A palletizing robot's wrist is an open steel frame round the tool motor. This is its side on the operator's side.

- Datum: the wrist's pivot; x forward, z up, in mm.
- The pivot shaft is 38 mm in diameter here, and slides in from outside.
- A round cap, 16 mm in diameter, passes through at x 122, z 116. It carries a levelling rod's pin, and its head is 24 mm across.
- A floor, 19 mm thick, meets the inner face from x 56 to 172, with its underside at z -47.
- A front wall lies against the front edge at x 172, from z -47 to 43.
- Loads in the plate's plane: 1 kN at the pivot, 0.3 kN at the cap.
- Both holes must line up with those of the opposite side, 114 mm away.
- 150 a year; indoors.

One flat plate can join all four places, so I laser-cut it from 7.94 mm S235 and weld it to floor and wall. The loads are light: 1 kN on the 38 mm bore is 3.3 MPa, and 0.3 kN on the 16 mm hole is 2.4 MPa.

The outline follows its neighbours. It is 36 mm in radius round the pivot, which leaves 17 mm of steel beside the bore, and 23 mm round the cap's hole, which leaves 15 mm. The lower edge is flush with the floor's underside, and the front edge is straight where the wall lies on it. Above the wall the edge leans back to the upper corner.

Welding would pull finished holes out of line. Both are therefore cut afterwards, together with the opposite side's. A 0.5 mm chamfer at the pivot bore's outer mouth leads the shaft in.

The part in CadQuery (millimetres):

```python
"""Near wrist cheek, drawn flat from the pivot: x is forward, y is up (the brief's z), and z runs from the inner face outward."""

from math import acos, atan2, cos, hypot, sin
import cadquery as cq

T8 = 7.94
LEAD_IN = 0.5
FRONT_LEVER = (122, 116)  # the cap's hole, from the pivot
WRIST_SPACER = 38
YOKE_CAP_SEAT = 16
WRIST_R = 36
WRIST_TOP_R = 23
WRIST_FLOOR_Z, WRIST_FLOOR_FROM, WRIST_FRONT, WRIST_KNEE = -47, 56, 172, (162, 78)
WRIST_WALL_H = 90


def tangent(start, end):
    """The ends of the tangent between two circles (x, y, r), taken anticlockwise; r = 0 is a sharp corner."""
    (x0, y0, r0), (x1, y1, r1) = start, end
    out = atan2(y1 - y0, x1 - x0) - acos((r0 - r1) / hypot(x1 - x0, y1 - y0))
    return (x0 + r0 * cos(out), y0 + r0 * sin(out)), (x1 + r1 * cos(out), y1 + r1 * sin(out))


bore = WRIST_SPACER

wrist = (0, 0, WRIST_R)
top = (*FRONT_LEVER, WRIST_TOP_R)
wrist_end, floor_start = tangent(wrist, (WRIST_FLOOR_FROM, WRIST_FLOOR_Z, 0))
knee, top_start = tangent((*WRIST_KNEE, 0), top)
top_end, wrist_start = tangent(top, wrist)

result = (
    cq.Workplane("XY")
    .moveTo(*wrist_end)
    .lineTo(*floor_start)
    .lineTo(WRIST_FRONT, WRIST_FLOOR_Z)
    .lineTo(WRIST_FRONT, WRIST_FLOOR_Z + WRIST_WALL_H)
    .lineTo(*knee)
    .lineTo(*top_start)
    .tangentArcPoint(top_end, relative=False)
    .lineTo(*wrist_start)
    .tangentArcPoint(wrist_end, relative=False)
    .close()
    .extrude(T8)
    .faces(">Z")
    .workplane(origin=(0, 0, T8))
    .hole(bore)
    .faces(">Z")
    .workplane(origin=(0, 0, T8))
    .pushPoints([FRONT_LEVER])
    .hole(YOKE_CAP_SEAT)
    # The chamfer at the bore's mouth.
    .faces(">Z")
    .edges(cq.selectors.NearestToPointSelector((0, 0, T8)))
    .chamfer(LEAD_IN)
)
```
